Two of these carry a 48 g camera gimbal on a vehicle, one on each side, with soft dampers between. The datum is the vehicle's plate, midway between the two dampers of one side; y runs along the part.

- Dampers at y = ±18. Each has an eye 1.6 wide and 1.3 high, open along y, in a soft block 3.4 long; the eye's floor is at z = 11.5. The eye stretches over whatever must keep it on.
- Two M2 thread-forming screws come up through the plate at y = −4.5 and 2.5 and enter 4 to 7 mm.
- A hand on the camera loads a damper with up to 10 N, up or down.
- The gimbal's flank lies 3.8 mm inboard of the centreline. Its ears, round the dampers' axes, reach up to z = 7.3 and move.
- 40,000 a year, flown outdoors.

This is a short bridge: a foot in the middle and a tongue at each end. At 40,000 a year I mould it in PA6-GF30 in a two-plate tool.

The tongues fill the eyes at 1.6 × 1.3. With 10 N acting 1.8 mm from the root, the stress is 18 / 0.45 = 40 MPa, which the material bears. An arrow head 4.4 wide starts at y = 19.7, just past the block, and keeps the damper on.

The beam is 4.8 wide, and its belly rises from 8.8 to about 11.3 toward the ends, clear of the moving ears. Pockets from above leave walls and ribs of 0.8, so that most of it has no thick lumps to sink. Over the foot it still has one: 2.1 stays solid between the pockets' floor at 9.7 and the tops of the pilots and core at 7.6, and can sink or hold voids. Before the tool is cut, pilots and core must go 8.8 deep, which leaves 0.9 there. A spine arches to 14.2 over the middle, where the bending is greatest.

The foot, 4.6 × 12.2, has Ø1.7 pilots 7.6 deep for the longest screw, with Ø2.0 mouths that centre it. A core between them thins the plastic.

The model, in build123d:

```python
"""Rail. Its origin lies on the floor, midway between the dampers."""

from build123d import *

DRAFT = 0.6
DAMPER_Y = 18
RAIL_W, RAIL_TIP_W, RAIL_HALF_L, RAIL_MID = 4.8, 4.2, 16.2, 6.3
RAIL_TOP, RAIL_BELLY, RAIL_TIP_Z = 12.9, 8.8, 11.3
BELLY_Y, KNEE_Y = 7.2, 12.6
RAIL_WALL = 0.8
SPINE_Z, SPINE_Y, CROSS_RIB_Y = 14.2, 10.5, 4.7
FOOT_W, FOOT_L, FOOT_R, FOOT_Y = 4.6, 12.2, 1.7, -1.0
GUSSET_Z, GUSSET_L = 6.3, 3.2
MOUNT_D, MOUNT_MOUTH, MOUNT_PILOT_D = 2.0, 0.5, 1.7  # for the vehicle's M2 thread-forming screws, 4 to 7 deep
MOUNT_PITCH, MOUNT_DEPTH = 7.0, 7.6
TONGUE_W, TONGUE_H, TONGUE_Z = 1.6, 1.3, 11.5
BARB_W, BARB_T, BARB_POINT, RAIL_TIP_R = 4.4, 0.9, 0.15, 0.4
EYE_BLOCK = 3.4
ON_FLOOR = (Align.CENTER, Align.CENTER, Align.MIN)


def outline(plane, *corners):
    """A closed sketch through corners; a third number rounds that corner."""
    with BuildSketch(plane) as sketch:
        Polygon(*[c[:2] for c in corners], align=None)
        for corner in corners:
            if len(corner) == 3:
                fillet(sketch.vertices().sort_by_distance((*corner[:2], 0))[0], corner[2])
    return sketch.sketch


def drafted(sketch, amount, angle=DRAFT):
    """A sketch extruded with draft: it narrows along the way, or widens if the angle is negative."""
    solids = []
    for face in sketch.faces():
        way = face.normal_at() * amount
        with BuildPart() as prism:
            extrude(face, amount=abs(amount), dir=way)
            draft([f for f in prism.faces() if abs(f.normal_at().dot(way)) < 0.001], Plane(face.center(), z_dir=way), angle)
        solids += prism.solids()
    return solids


def mirrored(half):
    """Corners of a symmetric outline, from those on +x."""
    return [*half, *[(-c[0], *c[1:]) for c in reversed(half)]]


def rail_plan(inset):
    corner = [RAIL_TIP_R - inset] if inset < RAIL_TIP_R else []
    half = [(RAIL_TIP_W / 2 - inset, inset - RAIL_HALF_L, *corner), (RAIL_W / 2 - inset, -RAIL_MID), (RAIL_W / 2 - inset, RAIL_MID), (RAIL_TIP_W / 2 - inset, RAIL_HALF_L - inset, *corner)]
    return outline(Plane.XY.offset(RAIL_TOP), *mirrored(half))


def rail_side(lift):
    return outline(Plane.YZ, *mirrored([(BELLY_Y, RAIL_BELLY + lift), (KNEE_Y, RAIL_TIP_Z - 0.1 + lift), (RAIL_HALF_L + 1, RAIL_TIP_Z + lift), (RAIL_HALF_L + 1, SPINE_Z)]))


with BuildPart() as pockets:
    add(drafted(rail_plan(RAIL_WALL), RAIL_BELLY - RAIL_TOP))
    extrude(rail_side(RAIL_WALL + 0.1), amount=RAIL_W, both=True, mode=Mode.INTERSECT)
    with BuildSketch(Plane.XY.offset(RAIL_TOP), mode=Mode.PRIVATE) as shape:
        Rectangle(RAIL_WALL, 2 * RAIL_HALF_L)
        with Locations((0, -CROSS_RIB_Y), (0, CROSS_RIB_Y)):
            Rectangle(RAIL_W + 1, RAIL_WALL)
    add(drafted(shape.sketch, RAIL_BELLY - RAIL_TOP, -DRAFT), mode=Mode.SUBTRACT)
with BuildPart() as rail:
    # Beam with its arched spine
    add(drafted(rail_plan(0), RAIL_BELLY - RAIL_TOP))
    extrude(rail_side(0), amount=RAIL_W, both=True, mode=Mode.INTERSECT)
    extrude(outline(Plane.YZ, *mirrored([(RAIL_HALF_L - RAIL_WALL, RAIL_TOP), (SPINE_Y, SPINE_Z, 8)])), amount=RAIL_WALL / 2, both=True)
    # Foot and its front gusset
    with BuildSketch(Plane.XY.offset(RAIL_BELLY), mode=Mode.PRIVATE) as shape:
        with Locations((0, FOOT_Y)):
            RectangleRounded(FOOT_W, FOOT_L, FOOT_R)
    add(drafted(shape.sketch, -RAIL_BELLY))
    toe = FOOT_Y - FOOT_L / 2 + 0.3
    extrude(outline(Plane.YZ, (toe, GUSSET_Z), (toe, RAIL_BELLY + 1.5), (toe - GUSSET_L, RAIL_BELLY + 1.5)), amount=RAIL_WALL / 2, both=True)
    add(pockets.part, mode=Mode.SUBTRACT)
    # Tongues that pass through the dampers' eyes, with an arrow head
    neck = DAMPER_Y + EYE_BLOCK / 2
    for turn in (0, 180):
        half = [(TONGUE_W / 2, RAIL_HALF_L - 0.3), (TONGUE_W / 2, neck), (BARB_W / 2, neck), (BARB_W / 2, neck + BARB_POINT), (BARB_W / 2 - BARB_T + BARB_POINT, neck + BARB_T)]
        extrude(outline(Plane.XY.rotated((0, 0, turn)).offset(TONGUE_Z), *mirrored(half)), amount=TONGUE_H)
    # Pilot holes for the vehicle's screws, each with a mouth that centres the screw, and a core between them
    holes = [(0, FOOT_Y + side * MOUNT_PITCH / 2) for side in (-1, 1)]
    with BuildSketch(mode=Mode.PRIVATE) as shape:
        with Locations((0, FOOT_Y)):
            RectangleRounded(FOOT_W - 2.2, MOUNT_PITCH - MOUNT_D - 2, 0.5)
        with Locations(holes):
            Circle(MOUNT_PILOT_D / 2)
    add(drafted(shape.sketch, MOUNT_DEPTH), mode=Mode.SUBTRACT)
    with Locations(holes):
        Cylinder(MOUNT_D / 2, MOUNT_MOUTH, align=ON_FLOOR, mode=Mode.SUBTRACT)

result = rail.part
```
